The end of a robot joint's motor shaft must carry a magnetic encoder ring and the outer ring of a small bearing, at up to 3,030 rpm. From the shaft's end shoulder as zero, the shaft offers a Ø23.5 mm seat 3.3 mm long; the Ø23 × 4 mm bearing lies at 3.8 to 7.8 mm, a second magnet ring of Ø29, which turns separately, at 7.8 to 9.8 mm, and the hub's own ring, Ø34 inside, Ø42 outside and 2.5 mm high, must have its top at 9.8 mm, 0.5 mm below fixed read heads. Beyond Ø29, a brake part fills the space up to 1.1 mm; the two magnets must not disturb each other, and 12,000 hubs are needed a year.

The read gap is only 0.5 mm, so the hub is pressed home against the shaft's shoulder, and its own height sets the ring's. The bore is 0.05 mm under the seat's size. No spring or loose spacer enters the chain.

Steel is chosen because it also screens. A rim 1.9 mm thick rises between the two magnet rings and leads the stray field away. The free-cutting grade 11SMnPb30 suits a small part turned from both sides.

The foot is a Ø28 sleeve, and the body widens to Ø34 only at 1.6 mm, which clears the brake part by 0.5 mm. A 1.5 mm flange of Ø42 carries the encoder ring, and the rim centres it.

The bearing's Ø23 seat runs 0.3 mm deeper than the bearing. The bearing can settle along it and doesn't fight the press fit.

CAD program (build123d, mm):

```python
"""Large encoder hub. The shaft's end shoulder, the brief's zero, lies at z = 30.22; +z points to the read heads."""

from types import SimpleNamespace
from build123d import *

SLIP = 0.02
LONG_POST, MIDDLE_POST, SHORT_POST = 14, 10, 6  # standoffs under the lid screws
LARGE = SimpleNamespace(
    # N m at the output. Rated: the motor's 1.65 x 101 x 0.72; the gear bears a mean of 140 and repeated peaks of 204, and has its full life at 87
    name="Large", rated=120, peak=150,
    r=58, mouth=-63.5, taper=0.017, wall=3.4, port=62.3, port_web=8, band=12, blend_flat=16, blend_low=4.5, blend_high=2.5,
    seam=35.5, seam_slope=24, lid_top=65, lid_slope=6.5, lid_r=57.7, lid_round=16, lid_round_port=5.5,
    post_r=51, posts=(45, 135, 225, 315), lid_posts=(LONG_POST, SHORT_POST, SHORT_POST, LONG_POST),
    # Size 25 gear, motor, brake and encoders
    gear_r=55, gear_screw=4, gear_screws=12, outer_circle_r=51, inner_circle_r=38, outer_screw=30, inner_screw=25, inner_seat=-63.5,
    flange_floor=-63.5, tube_end=-68, ring=(-57, -47), ring_r=42.5, mesh_r=32, brim=3, o_rings=(68, 95), cord=0.8,
    race=(-45, -28.5), race_step=(43.5, -43), roller_r=43, roller=4,
    bulkhead=(-21.5, -14.5), stator_r=40, gap_r=23.5, stack=(-16, 8), end_turn=4.5, can_wall=4,
    bearing=(25, 37, 7), inner_ring_r=14.4, rear=13.5, nose_seal=(24, 32, 4), plate_seal=(25, 32, 4), rotor_seat_r=14, shaft_bore=20.5,
    tube_r=9.3, tube_bore=15, tube_bearing=(17, 23, 4), star_r=36, star_t=1.9, shim_r=19, pin_r=34.5, solenoid_at=90, solenoid_seat=30, leads_at=337.5,
    post_top=37, carrier_r=42, carrier_at=22.5, carrier_open=(), readers_at=315,
    motor_track=(17, 21), output_track=(10.5, 14.5), board_r=54.5, wire_hole=13, hub_press=0.025, tube_press=0.03)
SMALL = SimpleNamespace(
    name="Small", rated=20, peak=28,
    r=38, mouth=-50, taper=0.01, wall=3, port=42.7, port_web=3, band=7, blend_flat=12, blend_low=9, blend_high=2.5,
    seam=25, seam_slope=23, lid_top=56.5, lid_slope=1, lid_r=37, lid_round=7, lid_round_port=7,
    post_r=31, posts=(60, 180, 300), lid_posts=(MIDDLE_POST,) * 3,
    # Size 17 gear, motor, brake and encoders
    gear_r=36, gear_screw=3, gear_screws=8, outer_circle_r=33, inner_circle_r=27, outer_screw=25, inner_screw=14, inner_seat=-47.3,
    flange_floor=-50.3, tube_end=-50.3, ring=(-45, -38.5), ring_r=30, mesh_r=21.6, brim=2.5, o_rings=(47, 60), cord=0.6,
    race=(-35, -22.5), race_step=(29.5, -31.5), roller_r=27.5, roller=2.5,
    bulkhead=(-17, -10.5), stator_r=25, gap_r=15, stack=(-12, 4), end_turn=3.5, can_wall=3,
    bearing=(17, 26, 5), inner_ring_r=9.95, rear=8.5, nose_seal=(16, 22, 3), plate_seal=(17, 23, 3), rotor_seat_r=9.5, shaft_bore=13.5,
    tube_r=6.5, tube_bore=10, tube_bearing=(12, 18, 4), star_r=25.5, star_t=1.21, shim_r=14, pin_r=24, solenoid_at=120, solenoid_seat=22, leads_at=240,
    post_top=29, carrier_r=31, carrier_at=30, carrier_open=(60, 155), readers_at=0,
    motor_track=(13, 17), output_track=(7.2, 11.2), board_r=34.8, wire_hole=10, hub_press=0.02, tube_press=0.02)
LOCK_RING = 2
SHIM = 0.76
FRICTION = 0.8
BRAKE_SPRING = 3
HUB_STEP = 0.75
RETAINER = (1.5, 0.5)
RETAINER_GROOVE = (0.3, 0.6)
RETAINER_LAND = 0.9
SPRING_CUP_T, SPRING_CUP_GAP, SPRING_CUP_WELL = 0.8, 0.5, 2
BOARD_POST = 6
AIR_GAP = 0.5
MOTOR_RING = 2.5
OUTPUT_RING = 2
CARRIER_LAND = 3.5
WEAR_T = 0.8
for s in (LARGE, SMALL):
    s.wear_face = s.mouth + WEAR_T
    s.rear_top = s.rear + s.bearing[2]
    s.star = s.rear_top + LOCK_RING + SHIM + FRICTION
    s.spring = s.star + s.star_t + FRICTION + SHIM
    s.retainer = s.spring + SPRING_CUP_GAP + SPRING_CUP_T
    s.hub, s.hub_seat_r = s.retainer + RETAINER[1] + RETAINER_LAND, s.bearing[0] / 2 - HUB_STEP
    s.board = s.post_top + BOARD_POST
    s.track = s.post_top + CARRIER_LAND - AIR_GAP
    s.tube_shoulder = s.track - OUTPUT_RING - s.tube_bearing[2]
    s.shaft_end = s.tube_shoulder - 0.5
    s.cam = (s.ring[0] + 0.8, s.ring[1] + 6)
    s.cam_face = s.cam[0] + RETAINER_LAND + RETAINER_GROOVE[1]
    s.plate = s.race[1] + s.brim
    s.can_r = s.stator_r + s.can_wall
    s.rim_r = s.r + s.taper * (s.seam - s.mouth)


def outline(points, plane=Plane.XZ):
    """A closed sketch through the points; a third number rounds that corner."""
    with BuildSketch(plane) as sketch:
        with BuildLine():
            Polyline([p[:2] for p in points], close=True)
        make_face()
        for p in (p for p in points if len(p) > 2):
            fillet(sketch.vertices().sort_by_distance((*p[:2], 0))[0], p[2])
    return sketch.sketch


def encoder_hub_profile(s):
    """Pressed home on the shaft's shoulder, it sets the motor ring's air gap; no spring bears on it. It holds the small bearing,
    and its rim screens the two magnet rings from each other."""
    bore, sleeve_r, seat, (pilot, r) = s.hub_seat_r - s.hub_press, s.bearing[0] / 2 + SPRING_CUP_WELL - SPRING_CUP_GAP, s.tube_bearing[1] / 2, s.motor_track
    under, ring, top = s.spring + BRAKE_SPRING + SPRING_CUP_T + SPRING_CUP_GAP, s.track - MOTOR_RING, s.track - 0.3
    step, floor, screen_r = s.shaft_end + 0.2, s.track - OUTPUT_RING - 0.3, s.output_track[1] + 0.6
    return ([(sleeve_r, s.hub), (sleeve_r, under), (pilot, under), (pilot, ring - 1.5), (r, ring - 1.5), (r, ring), (pilot - SLIP, ring), (pilot - SLIP, top)],
            [(screen_r, top), (screen_r, floor), (seat + 0.3, floor), (seat, floor - 0.3), (seat, step), (bore, step), (bore, s.hub + 0.3), (bore + 0.2, s.hub)])


points = sum(encoder_hub_profile(LARGE), [])

with BuildPart() as part:
    revolve(outline(points), Axis.Z)

result = part.part
```
